Fitters reach a robot's plugs and cable clips through a window in the flat rear face of its housing, 56 mm wide and from 172 to 360 mm above the table, and this part closes it. The face is about 90 mm wide and has M4 threads 34 mm to either side of the middle at heights 172 and 360; a connector panel fills the face up to height 160. Motor wires at 200 V run behind it, so the cover must be bonded to the housing, which is earthed. Indoors and unloaded, it only keeps out hands and dust, comes off for every cable repair, and is made 1,500 times a year.

Nothing loads this cover, so a flat sheet is enough: 5052, 1.5 mm thick, laser cut and painted. The back of the sheet and the face of the casting are masked round the four screws before painting, so that bare metal meets bare metal there and the cover is earthed through the housing.

It measures 80 × 208 mm. That laps the window by 12 mm at the sides and 10 mm at the ends, stays within the flat of the face, and leaves 2 mm to the connector panel below.

Four 4.5 mm holes match the M4 threads. They lie in the lap, 6 mm from the long edges and clear of the window, so the screws press the sheet straight onto the casting. The corners are rounded at R5, since hands pass here at each repair.

The part in build123d (millimetres):

```python
"""Service cover, lying flat: y is the height above the table, and z = 0 is the side that lies on the housing."""

from build123d import *

CLEAR = {3: 3.4, 4: 4.5, 5: 5.5, 6: 6.6, 8: 9}


def grid(xs, ys):
    return [(x, y) for x in xs for y in ys]


def both(v):
    return -v, v


LID_SHEET = 1.5
PANEL_WIDTH = 80
PANEL_LAP = 10
SERVICE_WINDOW = (172, 360)
SERVICE_SCREWS = grid(both(34), SERVICE_WINDOW)
CUT = Mode.SUBTRACT


def rounds(plane, points, d, depth, mode=CUT):
    """Round holes or studs from the plane; a negative depth goes against its normal."""
    with BuildSketch(plane) as circles:
        with Locations(*points):
            Circle(d / 2)
    extrude(circles.sketch, abs(depth), dir=plane.z_dir * depth, mode=mode)


def plate(outline, thickness, *holes):
    """A flat piece; each of holes is a diameter and its places."""
    with BuildPart() as flat:
        extrude(outline, thickness, dir=(0, 0, 1))
        for d, points in holes:
            rounds(Plane.XY, points, d, thickness)
    return flat.part


def rear_outline(window):
    with BuildSketch() as outline:
        with Locations((0, sum(window) / 2)):
            RectangleRounded(PANEL_WIDTH, window[1] - window[0] + 2 * PANEL_LAP, 5)
    return outline.sketch


result = plate(rear_outline(SERVICE_WINDOW), LID_SHEET, (CLEAR[4], SERVICE_SCREWS))
```
